The inner end of a detachable right wing. Coordinates: u outboard along the control surface's hinge line from the aircraft's centre, v forward, w toward the back. The line sweeps forward 15.5°.

- The fuselage seam is a plane 99 mm from the centre line. What leaks into the wing must not pass it.
- Skins 0.9 mm thick close over the rib. A rear web ends against it at v = 14.5.
- A 16 mm spar tube starts at u = 132, inside the rib, at v = 92, w = 2, and must slide. A round 14 mm joiner runs from the fuselage into it.
- A connector body, 33 × 18 mm and 16 long, sits at v = 120, w = 2, with its face at u = 131. Its two forward corners are bevelled by 4.5 mm.
- The fuselage has a pocket at v = 150, w = 2, 18.3 × 9.3 mm, from u = 126.5 to the seam. An M3 bolt crosses it at u = 135, from the belly, and holds the wing on.

Uneven rotor thrust twists the wing about the spar with 4 N m. Outdoors, -20 to 45 °C; 60 a year.

A round spar can't stop the wing from turning, so the rib has to. A solid tongue, 18 × 9 mm, reaches about 17 mm into the fuselage's pocket. It lies 58 mm ahead of the spar, so 4 N m puts 4 / 0.058 = 69 N on it, and less than 5 MPa in its own section. Its end is chamfered to find the pocket. A heat-set insert in it takes the bolt.

On its own, the wall that carries the tongue is too weak. It is 1.6 mm thick, and some 6 mm of it lie free between tongue and flange on either side. 69 N at the tongue's end make 69 × 17 = 1170 N mm; over the 23 mm between the flange's two sides that is 51 N each, and 51 × 6 / (19 × 1.6² / 6) = 38 MPa in the wall. Sintered PA12 breaks at about 45. So two webs 2 mm thick, one at each edge of the tongue, tie its stub behind the wall to both sides of the flange, over the flange's full 9 mm. That leaves 51 × 6 / (2 × 2 × 9² / 6) = 5.7 MPa.

The seam side is a wall 1.6 mm thick, closed but for spar and connector, to keep water out of the fuselage. Round it runs a flange 9 mm wide, 1.1 mm under the wing's surface, on which the skins are glued.

The spar gets a sleeve with a 16.2 mm bore, so that it slides. Sintering strays by up to 0.3 mm, so bore, tongue and the connector's pocket are dressed to fit. Water can creep through the 0.1 mm gap round the tube into the fuselage, so before the skins close, a fillet of soft silicone seals the tube to the sleeve's outboard end, 3 mm along the tube and across the sleeve's 1.5 mm wall. It gives as the tube slides. Water can also run through the tube itself, whose outer end is open in the wing: the spar's designer is asked for a plug, 14 mm across and 5 mm long, glued into that end. Until it is there, this way stays open. The connector sits in a pocket with 0.1 mm all round and a 2 mm ledge behind it, which takes the push when the wing goes on. The pocket's corners are square, so each of the connector's bevelled corners leaves a channel that just reaches past the ledge; glue must fill both, or water gets through. Sintered PA12 puts all this into one piece.

The model, in build123d:

```python
"""Right root rib. A wall that keeps what leaks into the wing out of the fuselage, once the gaps at spar and connector and the spar tube's outer end are sealed"""

import functools
import math
from build123d import *

BOND = 0.1  # gap on each side: the connector's glue line, and the spar's room to slide
INSERT_D = 4
ROOT_X, TIP_X = 99, 868  # the panel's seams
LEAD_Z, LEAD_SWEEP, HINGE_Z, HINGE_SWEEP = 413, 14.8, 224.5, 15.5  # both lines at x = 0, swept forward
ROOT_FOIL, TIP_FOIL, CAMBER = (34, 0.64), (22, 0.84), 3  # thickness, and the hinge's share of the chord
EDGE = 1.0  # trailing edges
RIB_INSET = 1.1
SPAR_D = 16
SPAR_V = 92
SPAR_W = 2
SPAR_SLEEVE_U = 146  # a fillet of soft silicone seals the tube to the sleeve here
WEB_V = 14.5
FLANGE = 9
TONGUE_V, TONGUE_W, TONGUE_T, TONGUE_U, WING_BOLT_U = 150, 18, 9, 127, 135
TONGUE_WEB = 2  # thickness of the webs that tie the tongue's stub to the flange
PLUG_V = 120
PLUG_U = 131
PLUG = (33, 18, 16)
PLUG_LEDGE = 2


def cos(a):
    return math.cos(math.radians(a))


def tan(a):
    return math.tan(math.radians(a))


def block(x0, x1, y0, y1, z0, z1):
    return Solid.make_box(abs(x1 - x0), abs(y1 - y0), abs(z1 - z0), Plane((min(x0, x1), min(y0, y1), min(z0, z1))))


def rod(d, a, b):
    way = Vector(b) - Vector(a)
    return Solid.make_cylinder(d / 2, way.length, Plane(a, z_dir=way))


def handed(part, hand):
    """The right-hand piece as it is, or its mirror image for the left."""
    if hand > 0:
        return part
    with BuildPart() as left:
        add(part)
        mirror(about=Plane.XY, mode=Mode.REPLACE)
    return left.part


SWEPT = Pos(0, HINGE_Z) * Rot(0, 0, HINGE_SWEEP)


def naca(t):
    """Half the thickness of a four-digit NACA section of unit thickness, at t of its chord."""
    return 5 * (0.2969 * math.sqrt(t) - 0.126 * t - 0.3516 * t ** 2 + 0.2843 * t ** 3 - 0.1036 * t ** 4)


def crowded(count):
    """Shares of a chord, close together at the nose."""
    return [1 - cos(90 * k / count) for k in range(count + 1)]


def aerofoil(x, stations, inset=0.0, swell=None):
    """Points round the section at x, from stations of (y, half thickness, camber), moved in by inset and out by swell."""
    line = [Vector(x, y, c + h) for y, h, c in stations[::-1]] + [Vector(x, y, c - h) for y, h, c in stations[1:]]
    points = []
    for k, p in enumerate(line):
        a, b = line[max(k - 1, 0)], line[min(k + 1, len(line) - 1)]
        way = ((p - a).normalized() if k else Vector()) + ((b - p).normalized() if k < len(line) - 1 else Vector())
        out = Vector(0, -way.Z, way.Y).normalized()
        points.append(p + out * ((swell(p, out) if swell else 0) - inset))
    return points


def skinned(sections):
    """The solid through sections of aerofoil points."""
    wires = [Wire([Edge.make_spline(p, parameters=list(range(len(p)))), Edge.make_line(p[-1], p[0])]) for p in sections]
    return Solid.make_loft(wires, ruled=len(wires) == 2)


def wing_half(x, s):
    """Half the wing's thickness at s of the way from leading edge to hinge."""
    k = (x - ROOT_X) / (TIP_X - ROOT_X)
    return (1 - k) * ROOT_FOIL[0] * naca(s * ROOT_FOIL[1]) + k * TIP_FOIL[0] * naca(s * TIP_FOIL[1])


def wing_stations(x, trail=None, aft=4, set_back=0.0, kept=1.0):
    """From the leading edge to the hinge line, and on to a trailing edge if one is given."""
    lead, hinge = LEAD_Z + x * tan(LEAD_SWEEP) - set_back, HINGE_Z + x * tan(HINGE_SWEEP)
    front = [(lead + s * (hinge - lead), wing_half(x, s) * kept, CAMBER * kept * 6.75 * s * (1 - s) ** 2) for s in crowded(12)]
    return front + [(hinge + (trail - hinge) * k / aft, front[-1][1] + (EDGE / 2 - front[-1][1]) * k / aft, 0) for k in range(1, aft + 1) if trail]


@functools.cache
def wing(x0, x1, inset=0.0):
    """The wing ahead of its hinge line, between two stations."""
    return skinned([aerofoil(x, wing_stations(x), inset) for x in (x0, x1)])


def along_hinge(shape):
    return SWEPT.inverse() * shape


def ahead_of(v):
    return block(0, 1000, v, 250, -60, 60)


PLUG_OUT = PLUG_U + PLUG[2]


def plug_pocket(u0, u1, grown):
    return block(u0, u1, PLUG_V - PLUG[0] / 2 - grown, PLUG_V + PLUG[0] / 2 + grown, SPAR_W - PLUG[1] / 2 - grown, SPAR_W + PLUG[1] / 2 + grown)


def tongue(u0, u1, grown=0.0):
    return block(u0, u1, TONGUE_V - TONGUE_W / 2 - grown, TONGUE_V + TONGUE_W / 2 + grown, SPAR_W - TONGUE_T / 2 - grown, SPAR_W + TONGUE_T / 2 + grown)


def spar_rod(d, u0, u1):
    return rod(d, (u0, SPAR_V, SPAR_W), (u1, SPAR_V, SPAR_W))


hand = 1

with BuildPart() as room:
    add(along_hinge(wing(ROOT_X + 1.6, ROOT_X + FLANGE + 2, RIB_INSET + 1)) & ahead_of(WEB_V + 1.2))
    add(tongue(100, 200, 0.6), mode=Mode.SUBTRACT)
    add([block(100, 200, TONGUE_V + side * TONGUE_W / 2, TONGUE_V + side * (TONGUE_W / 2 - TONGUE_WEB), -30, 30) for side in (-1, 1)], mode=Mode.SUBTRACT)  # the webs, from one side of the flange to the other
with BuildPart() as rib:
    add(along_hinge(wing(ROOT_X, ROOT_X + FLANGE, RIB_INSET)) & ahead_of(WEB_V))
    add(room.part, mode=Mode.SUBTRACT)
    add([boss & along_hinge(wing(ROOT_X + 0.5, ROOT_X + 40, RIB_INSET)) for boss in (spar_rod(SPAR_D + 3.2, 100, SPAR_SLEEVE_U), plug_pocket(100, PLUG_OUT + 1.5, 1.2))])
    add(tongue(TONGUE_U, 150))
    chamfer(rib.faces().sort_by(Axis.X).filter_by(lambda f: abs(f.center().X - TONGUE_U) < 0.01 and abs(f.center().Y - TONGUE_V) < 1)[0].edges(), 1)
    add([spar_rod(SPAR_D + 2 * BOND, 100, 200), plug_pocket(100, PLUG_OUT, BOND), plug_pocket(100, 200, -PLUG_LEDGE)], mode=Mode.SUBTRACT)
    add(rod(INSERT_D, (WING_BOLT_U, TONGUE_V, -10), (WING_BOLT_U, TONGUE_V, 10)), mode=Mode.SUBTRACT)

result = handed(rib.part, hand)
```
